The bending wrist of a welding robot needs a housing that hangs on one reducer and holds a right-angle gear pair. The datum is the wrist centre, with x toward the tool and y along the bend axis. The reducer's output face is at y = −72, with a 64 mm spigot and six M4 threads on a 46 mm circle. One gear shaft lies on the bend axis and the other parallel to x at y = −45, each in a 16 × 5 mm bearing. The mitre gears are within 56 mm across. The next casting bolts on at x = 44 with M4 screws: four on a 103 mm circle, two at y = −73.5. Two 4 mm pins at y = 0, z = ±42 locate it. A turning 40 mm sleeve with the torch cable runs along x and needs a 47 mm seal. Peak torque is 34 N·m, spatter flies outside, and the gears need grease that can be renewed. 1,500 a year.

The cable owns the middle, so the gear housing lies wholly beside it, between y = −79 and −32. Only a 9 mm plate, from x = 35 to 44, reaches round the sleeve and carries the seal and four of the next casting's six bolts.

The gear room is 58 mm across, 28 mm deep and open toward the cable. Through that opening the fitter reaches the six reducer screws and the mitre gears, and a lid then closes it. The 12 mm floor takes the screws. At about 6.5 kN each they slip at 6 × 6,500 × 0.15 × 0.023 = 135 N·m, almost four times the peak. The floor can't hold that preload under bare heads: each bears on only 18 mm² round its 4.5 mm hole, and 6,500 / 18 = 360 MPa sinks into A356, which yields near 200 MPa even when heat-treated. So I put a hardened washer 9 mm across and 1.5 mm thick under each head, which brings the pressure down to 6,500 / 48 = 135 MPa and still fits the room, at 46 + 9 = 55 mm across. An M4 × 20 screw then reaches 20 − 1.5 − 12 = 6.5 mm into the reducer's thread.

Both bearing seats end in shoulders with a 13 mm hole, which hold the outer rings alone. Two M6 ports serve as grease inlet and outlet.

The room and the sleeve's passage suit sand cores, so I cast it in A356, heat-treat it to T6, mill the fits, tumble it and paint the outside. The heat treatment can't be left out: as cast, A356 yields near 120 MPa, less than the 135 MPa under the washers.

CAD program (FreeCAD, mm):

```python
"""Wrist body."""

import math
import FreeCAD as App
import Part
from FreeCAD import Vector

STOCK = 3
LEAD_IN = 0.5
O_RING_ROOM = 1.6
METRIC = {3: (0.5, 3.4), 4: (0.7, 4.5), 6: (1, 6.6)}  # pitch and clearance: ISO 261, ISO 273 medium
J6_MODULE, J6_PINION_TEETH, J6_GEAR_TEETH = 1, 35, 55
BEARING_SEAT = 16
MITRE_Y = -J6_MODULE * (J6_PINION_TEETH + J6_GEAR_TEETH) / 2
J5_FACE = -72
WRIST_SIDE = -79
WRIST_FLOOR = -60
WRIST_CAP = -32
WRIST_REAR = 35
WRIST_SEAM = 44
CROSS_BEARINGS = (-125, -69)
PINION_BEARINGS = (31, 56.5)
MITRE_BACK = 19

X, Y = Vector(1, 0, 0), Vector(0, 1, 0)


def on(side, value, at=(0, 0)):
    """A point on the plane square to an axis. Its coordinates are the other two, in the order x, y, z."""
    return Vector(value, at[0], at[1]) if side.x else Vector(at[0], value, at[1])


def polar(radius, angle, at=(0, 0)):
    return at[0] + radius * math.cos(math.radians(angle)), at[1] + radius * math.sin(math.radians(angle))


def ring(pcd, count, start=0, at=(0, 0)):
    return [polar(pcd / 2, start + 360 * k / count, at) for k in range(count)]


def slab(side, start, end, outline):
    """An outline extruded along an axis. It is a belt laid anticlockwise round circles (a, b, radius)."""
    leave = []
    for p, q in zip(outline, outline[1:] + outline[:1]):
        heading = math.atan2(q[1] - p[1], q[0] - p[0])
        leave.append(math.degrees(heading - math.acos((p[2] - q[2]) / math.hypot(q[0] - p[0], q[1] - p[1]))))
    edges = []
    for k, (a, b, radius) in enumerate(outline):
        before = outline[k - 1]
        turn = (leave[k] - leave[k - 1]) % 360
        first, middle, last = [on(side, start, polar(radius, leave[k - 1] + turn * share, (a, b))) for share in (0, 0.5, 1)]
        edges.append(Part.LineSegment(on(side, start, polar(before[2], leave[k - 1], before)), first).toShape())
        edges.append(Part.Arc(first, middle, last).toShape())
    return Part.Face(Part.Wire(edges)).extrude(side * (end - start))


def pocket(side, top, floor, d, at=(0, 0)):
    return Part.makeCylinder(d / 2, abs(top - floor), on(side, top, at), side * -1)


def seat(side, top, floor, d, at=(0, 0)):
    """A pocket for a fit, with a lead-in."""
    mouth, down = on(side, top, at), side * -1
    lead = Part.makeCone(d / 2 + LEAD_IN, d / 2, LEAD_IN, mouth, down)
    return lead.fuse(Part.makeCylinder(d / 2, abs(top - floor) - LEAD_IN, mouth + down * LEAD_IN, down))


def drilled(side, top, spots, d, depth):
    return [Part.makeCylinder(d / 2, depth + 1, on(side, top, at) + side, side * -1) for at in spots]


def blind(side, top, spots, d, depth, pilot, pilot_depth):
    """Holes of full diameter to their depth, with the end of the pilot drill below."""
    down, tools = side * -1, []
    for at, hole in zip(spots, drilled(side, top, spots, d, depth)):
        mouth = on(side, top, at)
        drill = Part.makeCylinder(pilot / 2, pilot_depth - depth, mouth + down * depth, down)
        tip = Part.makeCone(pilot / 2, 0, pilot / 2 * math.tan(math.radians(20)), mouth + down * pilot_depth, down)
        tools.append(hole.multiFuse([drill, tip]))
    return tools


def tapped(side, top, spots, size, depth):
    pitch = METRIC[size][0]
    return blind(side, top, spots, size, depth, round(size - pitch + 0.01, 1), depth + 2 * pitch)


def reamed(side, top, spots, d, depth):
    return blind(side, top, spots, d, depth, d - 0.2, depth + 1)


def cleared(side, top, spots, size, depth):
    return drilled(side, top, spots, METRIC[size][1], depth)


def wrist_port(side, top, at, depth, angle):
    """For an M6 set screw with sealant, in whose place the nipple goes."""
    tools = tapped(side, top, [at], 6, 8) + drilled(side, top, [at], 3, depth)
    return [tool.rotated(Vector(0, 0, 0), Y, angle) for tool in tools]


J5_OUTPUT_SCREWS = ring(46, 6, 30)
J6_PCD = 103
HEAD_SCREWS, HEAD_DOWELS = [polar(J6_PCD / 2, a) for a in (60, 120, 240, 300)], ring(84, 2, 90)
CAP_SCREWS = [polar(35, a) for a in (75, 145, 215, 285)]
MITRE_PORT, MITRE_PORT_TURNS = (X * -1, -44, (-52, 0)), (60, -90)
HEAD_FOOT_SCREWS = [(-73.5, -7), (-73.5, 7)]
WRIST_PLATE, PINION_AT = [(0, 0, 58), (-54, 36, 6), (-54, -36, 6)], (MITRE_Y, 0)


def wrist_body_casting():
    body = slab(Y, WRIST_SIDE - STOCK, WRIST_CAP + STOCK, [(0, 0, 44), (WRIST_SEAM + 1, -42, 2), (WRIST_SEAM + 1, 42, 2)])
    plate = slab(X, WRIST_REAR, WRIST_SEAM + STOCK, WRIST_PLATE)
    plate = plate.makeFillet(5, [e for e in plate.Edges if abs(e.CenterOfMass.x - WRIST_REAR) < 0.001])

    # the mitre room is cast with 3 degrees of draft
    depth = WRIST_CAP - WRIST_FLOOR
    room = Part.makeCone(26, 26 - depth * math.tan(math.radians(3)), depth, Vector(0, WRIST_CAP + STOCK, 0), Y * -1)
    room = room.makeFillet(4, [e for e in room.Edges if abs(e.CenterOfMass.y - (WRIST_FLOOR + STOCK)) < 0.001])
    sleeve = Part.makeCylinder(18, 60, Vector(20, 0, 0), X)
    return body.fuse(plate).removeSplitter().cut(room).cut(sleeve)


cuts = [
    # J5 rim
    Part.makeBox(140, STOCK + 1, 120, Vector(-60, WRIST_SIDE - STOCK - 1, -60)),
    # J5 output seat
    seat(Y * -1, WRIST_SIDE, J5_FACE, 64),
    # cap face
    Part.makeBox(WRIST_REAR - 0.5 + 60, STOCK + 1, 120, Vector(-60, WRIST_CAP, -60)),
    # mitre room
    pocket(Y, WRIST_CAP, WRIST_FLOOR, 58),
    # O-ring seat
    pocket(Y, WRIST_CAP, WRIST_CAP - O_RING_ROOM, 63),
    # hub room
    pocket(Y, WRIST_FLOOR, MITRE_Y - MITRE_BACK, 20),
    # cross shaft bearing seat
    seat(Y, MITRE_Y - MITRE_BACK, CROSS_BEARINGS[1], BEARING_SEAT),
    # cross shaft
    *drilled(Y, CROSS_BEARINGS[1], [(0, 0)], 13, 3),
    # J5 output
    *cleared(Y, WRIST_FLOOR, J5_OUTPUT_SCREWS, 4, 12),  # M4 x 20, each on a hardened washer 9 x 1.5
    # cap
    *tapped(Y, WRIST_CAP, CAP_SCREWS, 3, 7),
    # joint face
    Part.makeCylinder(100, STOCK + 1, Vector(WRIST_SEAM, 0, 0), X),
    # seal seat
    seat(X, WRIST_SEAM, WRIST_SEAM - 5, 47),
    # sleeve bore
    pocket(X, WRIST_SEAM - 5, WRIST_REAR - 0.4, 42),
    # pinion bearing seat
    seat(X, WRIST_SEAM, PINION_BEARINGS[0], BEARING_SEAT, PINION_AT),
    # pinion shaft
    *drilled(X, PINION_BEARINGS[0], [PINION_AT], 13, 5),
    # head, tapped M4 through the plate
    *drilled(X, WRIST_SEAM, HEAD_SCREWS, 4, WRIST_SEAM - WRIST_REAR + 1),
    # foot of the head
    *tapped(X, WRIST_SEAM, HEAD_FOOT_SCREWS, 4, 8),
    # head dowels
    *reamed(X, WRIST_SEAM, HEAD_DOWELS, 4, 6),
]
for angle in MITRE_PORT_TURNS:
    cuts += wrist_port(*MITRE_PORT, 16, angle)

piece = wrist_body_casting()
for tool in cuts:
    piece = piece.cut(tool)

result = piece.removeSplitter()
Part.show(result)
```
